Please design the seal between a motor's rear cover and its rear shield, for IP65 and repeated opening.

The cover has a bed 1.2 mm deep, which is also the gap once the screws are tight. Measured from the axis at the middle of each side, the bed's outer wall is at 45 mm, and four locating lips begin at 42.3 mm. The wall runs 1 mm inside the cover's edge, a polygon with corners at (46, 26) and (44.5, 39.3) mm, their mirror images across the diagonal, and the quarter turns of all four. Round each screw, at (41, 18) mm and its quarter turns, a pad 5.2 mm across joins the outer wall, and the seal must pass inside it. The shield's land starts 42.5 mm from the axis; at the screws it is a boss 8.2 mm across.

Only four M3 screws hold the thin cover, so the seal mustn't lift its corners. It should stay in the cover when that is taken off. We build 3,000 motors a year with one each.

A low closing force matters most here, so the seal is a narrow band of soft rubber: 1.6 × 1.6 mm nitrile of 50 Shore A. Closed to 1.2 mm it is squeezed 25%. Its section of 2.56 mm² fills 79% of the 2.7 × 1.2 mm space between wall and lips, so it can bulge instead of going solid.

It is cut from flat sheet on a steel-rule die; a constant thickness needs no mould. An adhesive back holds it in the cover.

The outline follows the bed with 0.2 mm of play and turns inward round each pad, which keeps the screws outside the seal. There the band runs from 2.8 to 4.4 mm from the screw's centre, while the boss ends at 4.1 mm. It therefore bears on 1.3 mm of its width at the inner end of each turn. It bears on only 1.0 mm at both flanks, where the boss meets the land's edge: 1.5 mm outward of the screw's centre, the boss reaches just √(4.1² − 1.5²) = 3.8 mm to the side. These eight narrow spots and the four inner ends are a trade-off to watch in the water test.

The model, in build123d:

```python
"""Cover gasket."""

from functools import cache
from build123d import *

COVER_OUTLINE = [(46, 26), (44.5, 39.3)]
RIM_W = 1
COVER_PAD_D = 5.2
COVER_GASKET_T, COVER_GASKET_W, GASKET_PLAY = 1.6, 1.6, 0.2  # a soft, narrow band: it has room to bulge between rim and lips, and doesn't lift the cover's corners
COVER_SCREW_AT = (41, 18)


def quarters(x, y):
    """A point and its three turns about the axis."""
    return [(x, y), (-y, x), (-x, -y), (y, -x)]


def eighths(points):
    """An outline with the symmetry of a square, from the points of its first eighth."""
    quarter = [*points, *[(y, x) for x, y in reversed(points)]]
    return [quarters(x, y)[k] for k in range(4) for x, y in quarter]


def outline(points, z=0, corner=0, inset=0):
    """A polygon across the axis."""
    with BuildSketch(Plane.XY.offset(z)) as sketch:
        Polygon(*points, align=None)
        if inset:
            offset(amount=-inset, kind=Kind.INTERSECTION)
        if corner:
            fillet(sketch.vertices(), corner)
    return sketch.sketch


def gasket_bed(z=0, play=0):
    """The inside of the cover's rim, which swings in round each screw; so the screws stand outside the seal."""
    with BuildSketch(Plane.XY.offset(z)) as bed:
        add(outline(eighths(COVER_OUTLINE), inset=RIM_W + play))
        with PolarLocations(0, 4), Locations((COVER_SCREW_AT[0] + 5, COVER_SCREW_AT[1])):
            SlotCenterToCenter(10, COVER_PAD_D + 2 * play, mode=Mode.SUBTRACT)
        fillet([v for v in bed.vertices() if max(abs(v.X), abs(v.Y)) > COVER_SCREW_AT[0] + 1], 1 - play)
    return bed.sketch


@cache
def cover_gasket_outline():
    with BuildSketch() as room:
        add(outline(eighths(COVER_OUTLINE), inset=RIM_W + GASKET_PLAY + COVER_GASKET_W))
        with PolarLocations(0, 4), Locations((COVER_SCREW_AT[0] + 5, COVER_SCREW_AT[1])):
            SlotCenterToCenter(10, COVER_PAD_D + 2 * (GASKET_PLAY + COVER_GASKET_W), mode=Mode.SUBTRACT)
        fillet(room.vertices(), 0.8)
    with BuildSketch() as gasket:
        add(gasket_bed(play=GASKET_PLAY))
        add(room.sketch, mode=Mode.SUBTRACT)
    return gasket.sketch


with BuildPart() as gasket:
    extrude(cover_gasket_outline(), COVER_GASKET_T)

result = gasket.part
```
